Design the lower, fixed part of the magnetic circuit in a 2500/5 A measuring transformer that opens round a busbar. It passes up through two bobbins with 15.4 x 20.4 mm bores at their narrowest, 114 mm between centres, the 20.4 along the bar. Taking the bobbins' feet as zero, its two pole faces meet those of a removable upper core, 15 x 20 mm each, at 103.5 mm. Below zero the housing leaves a room 23 mm high, 142 wide and 33 deep, but a wall across the middle takes the top 2 mm of it. The 500 turns must produce 5.4 V at 50 Hz, and the whole circuit may cost only a fraction of 0.5% in magnetising current. Springs press the poles together with 43 N. We build 20,000 a year, and cost rules out nanocrystalline tape.

Magnetising current decides the material: grain-oriented strip, wound on a mandrel so that the grain follows the flux round the corners. The wound ring is annealed, bonded and cut, and its poles are ground and kept as a pair with the upper core.

The legs are 15 x 20 mm, with 0.2 mm a side in the narrowest part of the bores. Flux density is 5.4 / (4.44 x 50 x 500 x 0.0003) = 0.16 T, which is low for this steel. The back has the same 15 mm thickness, since it is the same strip.

Overall the U is 129 mm wide and 121.5 high. Its back lies 3 to 18 mm below the bobbins' feet, 1 mm under the housing wall. Inner corners have a 2 mm radius and outer ones 17 mm, the inner radius plus the build of strip.

The model, in CadQuery:

```python
"""Main core, drawn upside down: pole faces on z = 0, back on top. The bobbins' feet come at z = 103.5."""

import cadquery as cq

WIDTH = 146
WINDOW_W = 82
WINDOW_H = 122
BASE_H = 25
PLINTH_H = 5.5
COVER_H = 15.5
BASE = COVER_H + PLINTH_H
SILL = BASE + BASE_H
TOP = SILL + WINDOW_H
LEG_W = (WIDTH - WINDOW_W) / 2
LEG_X = (WIDTH - LEG_W) / 2
CORE_T, CORE_D, STUB = 15, 20, 20
CORE_R = 2
FLOAT = 1.5
CORE_BOTTOM = BASE + 7
POLE = TOP - STUB + FLOAT
height = POLE - CORE_BOTTOM

opening = (
    cq.Workplane("XY")
    .box(2 * LEG_X - CORE_T, CORE_D, height - CORE_T, centered=(True, True, False))
    .edges("|Y and >Z")
    .fillet(CORE_R)
)

result = (
    cq.Workplane("XY")
    .box(2 * LEG_X + CORE_T, CORE_D, height, centered=(True, True, False))
    .edges("|Y and >Z")
    .fillet(CORE_R + CORE_T)
    .cut(opening)
)
```
